Please design the carrier for a camera module that looks out through a robot's front wall. Datum: floor level, midway between two upright cheeks.

The cheeks are 3 mm thick, with inner faces 44 mm apart. Each has a notch open to the rear, 20.6 mm high and centred 30 mm up, whose bottom sets the carrier's front face. An M3 nut sits in each cheek on the axis x = ±23.5, 30 mm up.

The module is 27 mm wide and 40 mm high and weighs 10 g. Its lens must lie at x = 0, 42 mm up, to meet a 9 mm hole; the module's middle is 10 mm lower. Two pin rows with plugs, 22.86 mm apart, 2.54 mm wide and 20.3 mm long, are centred at lens height and reach 9.4 mm behind the module's back. There are no mounting holes to rely on. The carrier must come out with the camera on it. Dry rooms; 20 a year.

With no mounting holes in the module, I hold it with a cable tie round module and carrier. The tie passes through two slots of 3 x 4.5 mm, 30 mm apart and 22 mm above the floor, below the pin rows.

The carrier is 3 mm MDF, laser cut: light, insulating, and stiff enough for a 10 g camera. Its body is 43.4 mm wide and 60 mm high, which leaves 0.3 mm to each cheek, and it stands on the floor, so its height needs no setting. Ears 20 mm high widen it to 59 mm and rest in the cheeks' notches. A 3.4 mm hole in each ear lines up with the cheek's nut, so two screws release the carrier with its camera.

Two upright slots, 3.2 mm wide and 21.9 mm long, let the pin rows and plugs through to the back. The module can then lie flat against the face.

The part in OpenSCAD (millimetres):

```openscad
// Camera plate, drawn lying flat: y is the height above the floor, and the face at z = T looks forward.

$fn = 96;

T = 3; // MDF
PLAY = 0.2; // added to the pin slots' width
END_PLAY = 0.6; // added to the pin slots' length; also the body's whole play between the cheeks
SLOT = T + PLAY;
FLOOR_Z = 65; // underside
FLOOR_TOP = FLOOR_Z + T;
M3_HOLE = 3.4;
LENS_Z = 110;
CHEEK_X = 23.5;
CHEEK_H = 60;
EAR_H = 20;
EAR_L = 6;
CAMERA = [27, 40];
CAMERA_PINS = 22.86;
CAMERA_PINS_L = 20.3;
CAMERA_TIE_Z = 90;
TIE_W = 2.5;

// Two upright slots for the camera's pin rows and their plugs.
module slots(y, spacing, length) {
    for (side = [-1, 1])
        translate([side * spacing / 2, y])
            square([SLOT, length + END_PLAY], center = true);
}

// Two slots for a strap or tie that goes round something of this size.
module band_slots(y, across, width) {
    for (side = [-1, 1])
        translate([side * (across + T) / 2, y])
            square([T, width + 2], center = true);
}

module ears() {
    translate([0, CHEEK_H / 2])
        square([2 * (CHEEK_X + EAR_L), EAR_H], center = true);
}

module plate() {
    linear_extrude(height = T)
        difference() {
            union() {
                translate([0, CHEEK_H / 2])
                    square([2 * CHEEK_X - T - END_PLAY, CHEEK_H], center = true);
                ears();
            }
            for (side = [-1, 1])
                translate([side * CHEEK_X, CHEEK_H / 2])
                    circle(d = M3_HOLE);
            slots(LENS_Z - FLOOR_TOP, CAMERA_PINS, CAMERA_PINS_L + 1);
            band_slots(CAMERA_TIE_Z - FLOOR_TOP, CAMERA[0], TIE_W);
        }
}

plate();
```
